Each sprung wheel arm of a small tracked robot swings about 20 degrees on a fixed 16 mm pin, and this part is the arm's bearing carrier, joined for good to the arm's two 5 mm steel plates. Measured from its middle, the plates' inner faces lie 18 mm either side and have 27.3 mm holes; two flanged bushes, 22 mm outside, enter 13 mm from either end, and their 3 mm flanges run between a shoulder and a washer that are 53.5 mm apart and need 0.5 mm of play. When a loaded wheel grips sideways in a turn, a couple of up to 160 N m tries to tilt the arm on the pin, on top of a radial load of up to 4.5 kN; mud and water are normal, and 600 are needed a year.

The pin's 53.5 mm, less two 3 mm flanges and 0.5 mm of play, leaves a tube 47 mm long. Its full length is used, because bushes far apart resist tilting best: their middles are 34 mm apart, so 160 N m puts 4.7 kN on each. With half the radial load added outright, that is 7.0 kN, or 34 MPa on 13 × 16 mm.

It is turned from S235 tube, which welds well to the plates.

- The middle is 32 mm across and 36 mm long. Its shoulders set the plates' distance without a loose spacer.
- The ends are 27 mm across. They pass through the plates and stand 0.5 mm proud.
- The bore is 22 mm right through, so both bushes share one line. Welding pulls a tube out of true, so it is finished after welding, in one clamping with the wheel's hub, which keeps the two axes parallel.

The part in CadQuery (millimetres):

```python
"""Pivot tube."""

import cadquery as cq

EDGE = 0.5  # lead-in chamfer of turned pieces
FORK = 36  # between twin plates
BUSH = (16, 22, 16, 28, 3)  # bore, outside, length, flange, flange thickness
TUBE_D = 32
TUBE_END_D = 27
TUBE_L = 47
TUBE_SEAT = BUSH[1]


def make_pivot_tube():
    return (
        cq.Workplane("XY")
        .cylinder(TUBE_L, TUBE_END_D / 2)
        .union(cq.Workplane("XY").cylinder(FORK, TUBE_D / 2))
        .cut(cq.Workplane("XY").cylinder(TUBE_L, TUBE_SEAT / 2))
        .faces("<Z or >Z")
        .edges()
        .chamfer(EDGE)
        .edges(cq.selectors.RadiusNthSelector(-1))
        .chamfer(EDGE)
    )


result = make_pivot_tube()
```
